Please design the seat that takes the foot of the lift cylinder on a pallet truck. Two of them stand side by side on the front face of a 15 mm steel bulkhead and hold the cylinder's lower pin between them.

Measure from the pin's axis, which is horizontal and parallel to the bulkhead. The bulkhead's face is 51 mm behind it. The pin is 20 mm in diameter. The seats' inner faces are 42 mm apart. From 36 mm above the pin the barrel is 70 mm in diameter, and it rocks forward by up to 3 degrees. A wall that rises with the load stands 49 mm in front of the pin.

The cylinder pushes straight down with at most 27.3 kN, shared by both seats. The truck works indoors. We need 300 a year.

Each seat is a short bracket with 13.7 kN at its pin, 51 mm out from the bulkhead. A flat plate on edge does this with the least work, so I cut it by laser from 15 mm S355 and weld its root to the bulkhead.

The root is 54 mm high. Bending there is 13,650 x 51 / (15 x 54² / 6) = 95 MPa, which leaves room for the weld and for shocks.

Around the pin the plate is 48 mm high and ends 24 mm in front of the axis, 25 mm short of the moving wall. Its top stays at most 27 mm above the pin, so the rocking barrel passes over it. The outer corners have a radius of 20 mm.

The hole is 20.1 mm. It is finished in a jig after welding, because both seats must line up for one pin.

The part in build123d (millimetres):

```python
"""Cylinder seat, drawn lying flat: the pin's axis is z, y is up, and the bulkhead lies toward -x."""

import math
from build123d import *

sin = lambda degrees: math.sin(math.radians(degrees))
tan = lambda degrees: math.tan(math.radians(degrees))
CUT = Mode.SUBTRACT
PIN_HOLE = 20.1
LUG_T = 15
RAM_FOOT = (-250, 468)
BULKHEAD_X = -301


def outline(points, mode=Mode.ADD):
    """A closed outline through (x, y) or (x, y, corner radius)."""
    spots, ends, edges = [Vector(p[0], p[1]) for p in points], [], []
    for k, (point, here) in enumerate(zip(points, spots)):
        r = point[2] if len(point) > 2 else 0
        back, on = (spots[k - 1] - here).normalized(), (spots[(k + 1) % len(spots)] - here).normalized()
        half = back.get_angle(on) / 2
        ends.append((here + back * (r / tan(half)), here + (back + on).normalized() * (r / sin(half) - r), here + on * (r / tan(half))) if r else (here,))
    for k, end in enumerate(ends):
        if len(end) == 3:
            edges.append(Edge.make_three_point_arc(*end))
        if (ends[(k + 1) % len(ends)][0] - end[-1]).length > 1e-6:
            edges.append(Edge.make_line(end[-1], ends[(k + 1) % len(ends)][0]))
    add(Face(Wire(edges)), mode=mode)


def holes(d, points):
    with Locations(*[tuple(p[:2]) for p in points]):
        Circle(d / 2, mode=CUT)


def thick(t):
    """Extrudes the sketch into a plate, half to each side."""
    extrude(amount=t / 2, both=True)


def make_lug(reach, r, root, t=LUG_T, hole=PIN_HOLE):
    """An eye at the origin whose welded root lies reach away along x, between two heights."""
    with BuildPart() as part:
        with BuildSketch():
            way = math.copysign(1, reach)
            outline([(reach, root[0]), (-way * r, -r, r - 4), (-way * r, r, r - 4), (reach, root[1])])
            holes(hole, [(0, 0)])
        thick(t)
    return part.part


make_ram_seat = lambda: make_lug(BULKHEAD_X - RAM_FOOT[0], 24, (-27, 27))

result = make_ram_seat()
```
